- Purpose: holds the end of a cable conduit beside a robot's wrist and leads it away from the moving parts.
- Datum: the midpoint between two M5 cover screws, 104 mm apart, on the outer face of a flat cover. The bracket shares these screws.
- The cover's edge lies 6.5 mm outward from the screw line. A grease plug, 14 mm across, stands 18.5 mm inward from the datum and must stay free.
- Conduit clip: a bought P-clip for 22 mm conduit, with one M6 screw and a nut behind. Its screw hole lies 49 mm outward, 8 mm to one side and 15 mm above the cover. Its seat slopes 20° away from the cover.
- The conduit hangs in a 1.3 m bow; allow 20 N in any direction.
- Painted machinery, dusty hall.
- 1,500 are needed each year.

One laser-cut strip of 3 mm mild steel with a single 20° bend does this. A flat foot lies on the cover, and a sloping leg carries the clip.

The strip is 124 mm wide, which leaves 10 mm beyond each M5 screw. The foot reaches only 9 mm inward, so it ends 2.5 mm short of the grease plug.

The bend begins past the cover's edge, 16 mm from the screw line, so the leg rises in free space and the nut behind the clip can be reached. The leg is 46 mm long. Its 6.6 mm hole lies 36 mm along it and leaves 10 mm to the end.

The load hardly matters: 20 N at about 50 mm is 1 N m, and 124 × 3² / 6 = 186 mm³ gives 5 MPa. The inside radius is one thickness, which S235 takes without cracking.

CAD program (CadQuery, mm):

```python
"""Wrist bracket."""

import math
import cadquery as cq

METRIC = {3: (0.5, 5.5, 2.5, 3.4, 6.5), 4: (0.7, 7, 3, 4.5, 8), 5: (0.8, 8.5, 4, 5.5, 10), 6: (1, 10, 5, 6.6, 11), 8: (1.25, 13, 6, 9, 15),
          10: (1.5, 16, 8, 11, 18), 12: (1.75, 18, 10, 13.5, 20), 16: (2, 24, 14, 17.5, 26)}


def polar(radius, angle):
    return radius * math.cos(math.radians(angle)), radius * math.sin(math.radians(angle))


WHEEL = (2, 52, 15)  # module, teeth and width of two like gears under the cover; their centres lie as far apart as the bracket's two screws
THIN_CONDUIT = dict(size=17, d=22)
IDLER_X = WHEEL[0] * WHEEL[1]
TORQUE_ARM_SCREW = 5
CLIP_EAR, CLIP_SCREW = 9, 6

# Wrist bracket
thick, wide = 3, 124
foot = (-9, 16)
leg, bend = 46, 20
clip, lean = (26, -25), -30
spots = [(0, IDLER_X / 2), (0, -IDLER_X / 2)]

low = thick / 2
(heel, corner), (reach, rise) = foot, polar(leg, bend)
dx, dz = polar(low, bend + 90)  # from the leg's middle line to its upper face
miter = low * math.tan(math.radians(bend / 2))

# A bent strip, with an inside radius of one thickness
part = (
    cq.Workplane("XZ")
    .polyline([
        (heel, 0),
        (corner + miter, 0),
        (corner + reach - dx, low + rise - dz),
        (corner + reach + dx, low + rise + dz),
        (corner - miter, thick),
        (heel, thick),
    ])
    .close()
    .extrude(wide / 2, both=True)
)
part = part.edges(cq.selectors.NearestToPointSelector((corner + miter, 0, 0))).fillet(2 * thick)
part = part.edges(cq.selectors.NearestToPointSelector((corner - miter, 0, thick))).fillet(thick)

# Screws
screw_holes = (
    cq.Workplane("XY")
    .pushPoints(spots)
    .circle(METRIC[TORQUE_ARM_SCREW][3] / 2)
    .extrude(thick)
)

# Clip's screw
along, up = polar(1, bend)
clip_hole = (
    cq.Workplane(cq.Plane(origin=(corner, 0, low), xDir=(along, 0, up), normal=(-up, 0, along)))
    .workplane(offset=low)
    .center(*clip)
    .transformed(rotate=(0, 0, lean))
    .moveTo(0, THIN_CONDUIT["d"] / 2 + CLIP_EAR)
    .circle(METRIC[CLIP_SCREW][3] / 2)
    .extrude(-thick)
)

result = part.cut(screw_holes).cut(clip_hole)
```
